- Inner half of a humanoid's left thigh, from hip drive to knee. 150 a year.
- Datum: hip axis in the leg's middle plane; x outward, y back, z up; mm.
- Hip output at x -12: pilot 36, six M6 and two 8 mm pins (5 high) on a 64 circle; 250 N m peak. Its bracket fills x below -13 within 82 of the axis; behind the axis and level with it, a shoulder reaches 93, and so does a second one right above the axis; the thigh swings 50° back toward the first and 110° forward toward the second.
- A 10 mm link and its crank swing at x above -5.
- Knee axis at z -350: bearing cup 42 × 12, inner face x -22.5, about 10 kN; shim 47 across seats at x -36.5.
- The shin, 48 thick, swings between the halves and must stop at -5° and 140°: hub radius 19; lever eye radius 13, 42 from the axis, 22.5° forward. Cables need the middle 14 mm.
- Outer half at x 0: M5 at (y, z) -61, -92; -59, -252; 37, -98; 22, -256; 5 mm dowels at -60, -170 and 25, -190.
- Rear cover: two M3 standoffs screwed into the wall's face at x -28, at (y, z) 10, -130 and 4, -226.
- The link must be reachable by hand during assembly.

Hip torque and bearing load both pass through this half, so it is a channel milled from 7075.

At the hip, the drive's face at x -12 and the link at -5 leave 7 mm. The disc takes 6.5 and keeps 0.5 clear, so the M6 screws are countersunk. The two pins carry the torque: 250 / (2 × 0.032) = 3.9 kN each, over 8 × 5 mm, is 98 MPa.

Below, a side wall of 3.5 mm leaves 0.5 mm beside the shin. The bearing sits in a 49 mm boss, only 3.5 mm thick round the cup, so ribs front and back run into it and carry the 10 kN up the thigh.

A wedge left standing in the channel is the knee's stop: one flank meets the shin straight, the other folded. It ends 7 mm from the joint face, for the cables. A 34 mm wide slot in the wall gives access to the link.

The model, in CadQuery:

```python
"""Left inner thigh."""

import math
import cadquery as cq


def polar(r, degrees, u=0, v=0):
    return u + r * math.cos(math.radians(degrees)), v + r * math.sin(math.radians(degrees))


def circle_of(d, count, start=0, u=0, v=0):
    return [polar(d / 2, start + k * 360 / count, u, v) for k in range(count)]


THIGH = 350
CLEAR = {2: 2.4, 2.5: 2.9, 3: 3.4, 4: 4.5, 5: 5.5, 6: 6.6}  # ISO 273 medium
SUNK_HEAD = 2.24  # ISO 10642 head, times the thread
KNEE_BEARING = (20, 42, 15, 12)  # tapered roller bearing 32004 X: bore, outside, width, width of the cup
SLIP = 0.04
RING_TIGHT = 0.016
LEAD_IN = 0.3

# the leg drive
FLANGE = 163
TAPS = (6, 64)  # thread, circle of six
PINS = (8, 64)  # diameter, circle of the two drive pins
PILOT = 36

PIN_ANGLES = (210, 330)
PIN_PLAY = 0.03
PITCH_FACE = -12
THIGH_HALF, THIGH_ROOM, HIP_DISC_T = 28, 24.5, 6.5
KNEE_BOSS, CUP_MOUTH, KNEE_CHEEK, KNEE_RIB, KNEE_RIB_TOP = 49, 22.5, 36.5, 32, -226  # the boss of a bearing: across, inner and outer face; the ribs that carry it
THIGH_BOLTS, THIGH_DOWELS = [(-61, -92), (-59, -252), (37, -98), (22, -256)], [(-60, -170), (25, -190)]
KNEE_CRANK = 42
KNEE_LEVER = 22.5
KNEE_RANGE, KNEE_HUB, KNEE_EYE, STOP_GAP = (-5, 140), 19, 13, 14  # from stop to stop; the shin's radii round the knee and round its pin; the cables' way between the stops
KNEE_SHIM = (37, 47, 0.5)
THIGH_INNER_POSTS = [(10, -130), (4, -226)]


def across(x):
    """The workplane at x, drawn in y, z."""
    return cq.Workplane("YZ", origin=(x, 0, 0))


def belt(x, *wheels):
    """The sketch inside tangents and arcs run anticlockwise round circles (u, v, r); a negative r is a hollow, 0 a sharp corner."""
    runs = []
    for (u, v, r), (p, q, s) in zip(wheels, wheels[1:] + wheels[:1]):
        slope = (s - r) / math.hypot(p - u, q - v)
        heading = math.atan2(q - v, p - u) - math.asin(slope if abs(slope) < 1 - 1e-12 else math.copysign(1, slope))
        out = cq.Vector(math.sin(heading), -math.cos(heading))
        runs.append((cq.Vector(u, v) + out * r, cq.Vector(p, q) + out * s, heading))
    start = runs[-1][1]
    sketch = across(x).moveTo(start.x, start.y)
    for (u, v, r), (_, arrive, before), (leave, end, after) in zip(wheels, runs[-1:] + runs, runs):
        if (leave - arrive).Length > 1e-6:
            half = before + ((after - before) % math.tau - (math.tau if r < 0 else 0)) / 2
            sketch = sketch.threePointArc((u + r * math.sin(half), v - r * math.cos(half)), (leave.x, leave.y))
        if (end - leave).Length > 1e-6:
            sketch = sketch.lineTo(end.x, end.y)
    return sketch.close()


def outline(x, *corners, r=0):
    """A polygon through corners (u, v) or (u, v, radius)."""
    if sum(a[0] * b[1] - a[1] * b[0] for a, b in zip(corners, corners[1:] + corners[:1])) < 0:
        corners = corners[::-1]
    wheels = []
    for a, b, c in zip(corners[-1:] + corners, corners, corners[1:] + corners[:1]):
        here, radius = cq.Vector(*b[:2]), b[2] if len(b) > 2 else r
        back, on = (cq.Vector(*a[:2]) - here).normalized(), (cq.Vector(*c[:2]) - here).normalized()
        turn = on.cross(back).z
        centre = here + (back + on) * (radius / abs(turn))
        wheels.append((centre.x, centre.y, math.copysign(radius, turn)))
    return belt(x, *wheels)


def rect(x, u0, u1, v0, v1):
    return across(x).moveTo((u0 + u1) / 2, (v0 + v1) / 2).rect(u1 - u0, v1 - v0)


def slot(x, a, b, width):
    return belt(x, (*a, width / 2), (*b, width / 2))


def holes(a, b, d, spots):
    return across(a).pushPoints(spots).circle(d / 2).extrude(b - a)


def pilot_bore(mouth, end, d, v=0):
    """A bore with a lead-in at its mouth."""
    lead_end = mouth + math.copysign(LEAD_IN, end - mouth)
    return (
        cq.Workplane("XY", origin=(0, 0, v))
        .polyline([(mouth, 0), (mouth, d / 2 + LEAD_IN), (lead_end, d / 2), (end, d / 2), (end, 0)])
        .close()
        .revolve(360, (0, 0), (1, 0))
    )


def knee_stop():
    """The corners of the wedge on each cheek. The shin's back lands on its rear face, the flank of the shin's lever on its front one."""
    straight, folded = KNEE_RANGE[0] + KNEE_LEVER + math.degrees(math.asin((KNEE_HUB - KNEE_EYE) / KNEE_CRANK)), KNEE_RANGE[1]
    on_flank = lambda look, along: polar(along, look + 90, *polar(KNEE_HUB, look, 0, -THIGH))
    tip = on_flank(straight, KNEE_HUB * math.tan(math.radians(folded - straight) / 2))
    return (*on_flank(folded, -52), 7), (*tip, 2), (*on_flank(straight, 47), 4)


def thigh_half(s):
    """The channel that both halves share: s is 1 for the outer, -1 for the inner."""
    ring, (_, seat, _, width) = FLANGE / 2, KNEE_BEARING
    side = belt(0, (0, 0, ring), (-108, -105, -40), (-55, -256, 10), (0, -THIGH, 29), (132, -185, -100))
    ribs = outline(
        s * THIGH_HALF,
        (-120, 120), (-120, KNEE_RIB_TOP), (-48, KNEE_RIB_TOP), (-48, -264), (-10, -320),
        (14, -320), (14, KNEE_RIB_TOP), (120, KNEE_RIB_TOP), (120, 120),
        r=11,
    )
    room = outline(
        0,
        (-54, -ring - 7), (-54, -104), (-63, -114), (-62, -150), (-54, -158), (-54, -182), (-62, -190), (-61, -232),
        (-53, -240), (-53, -266, 3), (-90, -266), (-90, -400), (60, -400), (60, -230, 0),
        *knee_stop(),
        (14, -286), (14, -246), (26, -234), (27, -212), (18, -202), (18, -178), (29, -166), (38, -122), (27, -108), (27, -ring - 7),
        r=7,
    )
    return (
        side.extrude(s * KNEE_RIB)
        .cut(ribs.extrude(s * (KNEE_RIB - THIGH_HALF)))
        .cut(room.extrude(s * THIGH_ROOM))
        .cut(rect(0, -20, 60, -THIGH, -266).extrude(s * STOP_GAP / 2))
        .union(holes(s * CUP_MOUTH, s * KNEE_CHEEK, KNEE_BOSS, [(0, -THIGH)]))
        .cut(pilot_bore(s * CUP_MOUTH, s * (CUP_MOUTH + width), seat - RING_TIGHT, -THIGH))
        .cut(holes(0, s * KNEE_CHEEK, KNEE_SHIM[0], [(0, -THIGH)]))
        .cut(slot(0, (-22, -140), (-20, -225), 34).extrude(s * KNEE_CHEEK))
    )


def make_left_inner_thigh():
    disc_face = PITCH_FACE + HIP_DISC_T
    thread, taps_circle = TAPS
    return (
        thigh_half(-1)
        .cut(across(-THIGH_HALF).circle((FLANGE + 10) / 2).extrude(PITCH_FACE + THIGH_HALF))
        .cut(rect(-THIGH_HALF, 45, 120, -160, 0).extrude(PITCH_FACE + THIGH_HALF))
        .cut(across(disc_face).circle(116 / 2).extrude(-disc_face))
        .cut(rect(disc_face, -54, 20, -100, 0).extrude(-disc_face))
        .cut(pilot_bore(PITCH_FACE, 0, PILOT + SLIP))
        .copyWorkplane(across(disc_face))
        .pushPoints(circle_of(taps_circle, 6))
        .cskHole(CLEAR[thread], SUNK_HEAD * thread, 90, depth=2 * thread)
        .cut(holes(PITCH_FACE, 0, PINS[0] + PIN_PLAY, [polar(PINS[1] / 2, angle) for angle in PIN_ANGLES]))
        .cut(holes(-14, 0, 5, THIGH_BOLTS))
        .cut(holes(-10, 0, 5 - 0.02, THIGH_DOWELS))
        .cut(holes(-THIGH_HALF, -THIGH_ROOM, 3, THIGH_INNER_POSTS))
    )


result = make_left_inner_thigh()
```
